At the rear of a quadcopter one part carries the battery socket and the antennas, on two 5 mm posts 27.5 mm apart. With the datum midway between them on the bottom plate's upper face, guard eyes rest on it at the posts, 14 mm up, and a lid 25 mm up reaches 3.5 mm behind the posts, as does the bottom plate. The XT60 socket has a 16 x 8.2 mm body and a 27 mm flange, 3 mm thick, with M2.5 threads 21 mm apart; it mounts from inside, is plugged from above with 40 N, and its terminals must be reachable for assembly, then covered by a floor on two 2 x 6 mm thread-forming screws. It also holds a 3.5 mm antenna stem on 1.2 mm coax, aimed up and outward on either side, and a receiver antenna with an 8.5 x 4 mm neck facing rearward; 300 a year.

Two sleeves, 14 mm high and bored 5.3 mm, slide over the posts as printed. Behind them a 34 mm wide block holds the socket under a 2 mm panel. The panel leans back 20°, which carries the plug's axis a further 4.7 mm behind the lid by the time it reaches lid height.

The socket's screws lie 3.5 mm from the side walls, so the 40 N passes into the walls rather than across the opened panel. The room is open below for the socket and its soldered leads, with bosses for a floor.

Two holders point 27° up. Their 3.4 mm bore squeezes the stem, while the 2.3 mm mouth passes only the coax; the stem is then drawn in lengthwise. A slot in the rear wall, 0.2 mm undersize, grips the receiver antenna's neck.

These shapes in one piece suit printing in PLA, upright, with support in the room.

The part in build123d (millimetres):

```python
"""Tail."""

from math import cos, radians, sin, sqrt, tan
from build123d import *

POST_X = 13.75
M25_CLEAR = 2.7
SIDES = (1, -1)
GUARD_POST = 15
PUSH_BORE = 5.3
LEAD_IN = 0.3
GUARD_SEAT = 1  # other posts, 15 mm long, carry the guards and enter them by this much
SLEEVE_H = GUARD_POST - GUARD_SEAT
SLEEVE_D = 8.6
BAR_PILOT = 1.7
BAR_SCREW_L = 6
TAIL_HALF, TAIL_FRONT, TAIL_REAR, TAIL_H = 17, -1.5, -23.3, SLEEVE_H
TAIL_R, TAIL_FRONT_R, TAIL_CHAMFER, TAIL_WALL = 5, 2, 0.6, 2
PANEL_Y, PANEL_Z, PANEL_LEAN, PANEL_HALF, PANEL_REAR = -13.3, 12.2, 20, 14.5, -18
ROOM_HALF, ROOM_FRONT, DOOR_HALF, DOOR_H = 14, -5.5, 8, 9  # room for the socket and its leads
HOLDER_X, HOLDER_Y, HOLDER_Z, HOLDER_SWEEP, HOLDER_RISE = 7.4, -6, 21.5, 38.5, 27
HOLDER_L, HOLDER_D, HOLDER_BORE, HOLDER_FOOT = 8, 6.4, 3.4, 4.4  # the bore squeezes the stem's sheath by 0.1
HOLDER_MOUTH, HOLDER_FLARE, LIP_H, LIP_R = 2.3, 3.4, 3, 0.6  # only the bare coax passes the mouth; the stem is then drawn in lengthwise
FLOOR_SCREW_X = 12
FLOOR_SCREW_Y = -19
FLOOR_BOSS_D = 5
XT_L = 16
XT_W = 8.2
XT_BEVEL = 2.6
XT_SCREWS = 21
TEE_Z = 5.5
TEE_NECK = (8.5, 4)
TEE_GRIP = 0.2  # the rubbery neck is squeezed in the tail's wall
UP = (Align.CENTER, Align.CENTER, Align.MIN)


def polar(r, angle):
    return Vector(r * cos(radians(angle)), r * sin(radians(angle)))


def rounded(corners):
    """A face through corners (x, y, radius)."""
    with BuildSketch() as shape:
        with BuildLine():
            Polyline([c[:2] for c in corners], close=True)
        make_face()
        for x, y, r in corners:
            if r:
                fillet(shape.vertices().sort_by_distance((x, y, 0))[0], r)
    return shape.sketch


def mirrored(half):
    """Both halves of an outline that is symmetric about x = 0."""
    return half + [(-x, y, r) for x, y, r in reversed(half) if x]


FLOOR_HOLES = [(s * FLOOR_SCREW_X, FLOOR_SCREW_Y) for s in SIDES]
PANEL = Pos(0, PANEL_Y, PANEL_Z) * Rot(PANEL_LEAN, 0, 0)


def holder_plane(side):
    """The middle of an antenna holder on the tail: z runs out along the antenna, x is level."""
    flat = polar(cos(radians(HOLDER_RISE)), -HOLDER_SWEEP)
    way = Vector(side * flat.X, flat.Y, sin(radians(HOLDER_RISE)))
    return Plane((side * HOLDER_X, HOLDER_Y, HOLDER_Z), x_dir=Vector(0, 0, 1).cross(way), z_dir=way)


def xt60_outline(grow=0):
    x, y = XT_L / 2 + grow, XT_W / 2 + grow
    return rounded([(x, -y, 0.4), (x, y, 0.4), (XT_BEVEL - x, y, 1), (-x, y - XT_BEVEL, 1), (-x, XT_BEVEL - y, 1), (XT_BEVEL - x, -y, 1)])


face_z = lambda y: PANEL_Z + (y - PANEL_Y) * tan(radians(PANEL_LEAN))
under = TAIL_WALL / cos(radians(PANEL_LEAN))
back = TAIL_REAR + TAIL_WALL
block = rounded(mirrored([(TAIL_HALF, TAIL_REAR, TAIL_R), (TAIL_HALF, TAIL_FRONT, TAIL_FRONT_R)]))
recess = rounded([(PANEL_REAR, face_z(PANEL_REAR), 0), (TAIL_FRONT, face_z(TAIL_FRONT), 0), (PANEL_REAR, face_z(TAIL_FRONT), 0)])
room = rounded([(back, 0, 0), (ROOM_FRONT, 0, 0), (ROOM_FRONT, TAIL_H - TAIL_WALL, 0), (PANEL_Y + (TAIL_H - TAIL_WALL + under - PANEL_Z) / tan(radians(PANEL_LEAN)), TAIL_H - TAIL_WALL, 0),
                (PANEL_REAR, face_z(PANEL_REAR) - under, 0), (back, face_z(PANEL_REAR) - under, 0)])
opening, plug_way = xt60_outline(0.2), xt60_outline(0.3)
tip, drop = polar(HOLDER_L / 2, HOLDER_RISE), TAIL_H - HOLDER_Z
chin = tip + polar(HOLDER_D / 2 + 0.1, HOLDER_RISE - 90)
keel = rounded([(-tip.X, -tip.Y, 0), (-tip.X, drop, 0), (tip.X - 1, drop, 0), (chin.X, chin.Y, 0), (tip.X, tip.Y, 0)])
throat = sqrt(HOLDER_BORE ** 2 - HOLDER_MOUTH ** 2) / 2
lips = rounded(mirrored([(HOLDER_D / 2, 0, 0), (HOLDER_D / 2, LIP_H, LIP_R), (HOLDER_FLARE / 2, LIP_H, LIP_R), (HOLDER_MOUTH / 2, throat + 0.4, 0), (HOLDER_MOUTH / 2, throat - 0.4, 0)]))
with BuildPart() as part:
    extrude(block, TAIL_H, dir=(0, 0, 1))
    chamfer(part.edges().group_by(Axis.Z)[-1] + part.edges().group_by(Axis.Z)[0], TAIL_CHAMFER)
    with GridLocations(2 * POST_X, 0, 2, 1):
        Cylinder(SLEEVE_D / 2, SLEEVE_H, align=UP)
        Hole(PUSH_BORE / 2)
        Cone(PUSH_BORE / 2 + LEAD_IN, PUSH_BORE / 2, LEAD_IN, align=UP, mode=Mode.SUBTRACT)
    extrude(Plane.YZ * recess, PANEL_HALF, both=True, mode=Mode.SUBTRACT)
    extrude(Plane.YZ * room, ROOM_HALF, both=True, mode=Mode.SUBTRACT)
    with Locations(FLOOR_HOLES):
        Cylinder(FLOOR_BOSS_D / 2, face_z(PANEL_REAR) - under / 2, align=UP)
        Cylinder(BAR_PILOT / 2, BAR_SCREW_L - 0.5, align=UP, mode=Mode.SUBTRACT)
    with Locations((0, ROOM_FRONT, 0)):
        Box(2 * DOOR_HALF, -2 * ROOM_FRONT, DOOR_H, align=UP, mode=Mode.SUBTRACT)
    extrude(PANEL * opening, TAIL_WALL + 1, both=True, mode=Mode.SUBTRACT)
    with BuildSketch(Plane(PANEL)):
        with GridLocations(XT_SCREWS, 0, 2, 1):
            Circle(M25_CLEAR / 2)
    extrude(amount=-TAIL_WALL - 1, mode=Mode.SUBTRACT)
    with BuildSketch(Plane.XZ.offset(-TAIL_REAR)):
        with Locations((0, TEE_Z)):
            SlotOverall(*(size - TEE_GRIP for size in TEE_NECK))
    extrude(amount=-TAIL_WALL, mode=Mode.SUBTRACT)
    for s in SIDES:
        holder = holder_plane(s)
        upright = Plane(holder.origin, x_dir=(holder.z_dir.X, holder.z_dir.Y, 0), z_dir=holder.x_dir * -1)
        extrude(upright * keel, HOLDER_FOOT / 2, both=True)
        with BuildSketch(holder):
            Circle(HOLDER_D / 2)
            split(bisect_by=Plane.XZ)
            add(lips)
        extrude(amount=HOLDER_L / 2, both=True)
        with BuildSketch(holder):
            Circle(HOLDER_BORE / 2)
            Rectangle(HOLDER_MOUTH, HOLDER_D, align=(Align.CENTER, Align.MIN))
        extrude(amount=HOLDER_L, both=True, mode=Mode.SUBTRACT)
    extrude(PANEL * plug_way, HOLDER_Z, dir=Plane(PANEL).z_dir, mode=Mode.SUBTRACT)  # the battery plug passes the holders

result = part.part
```
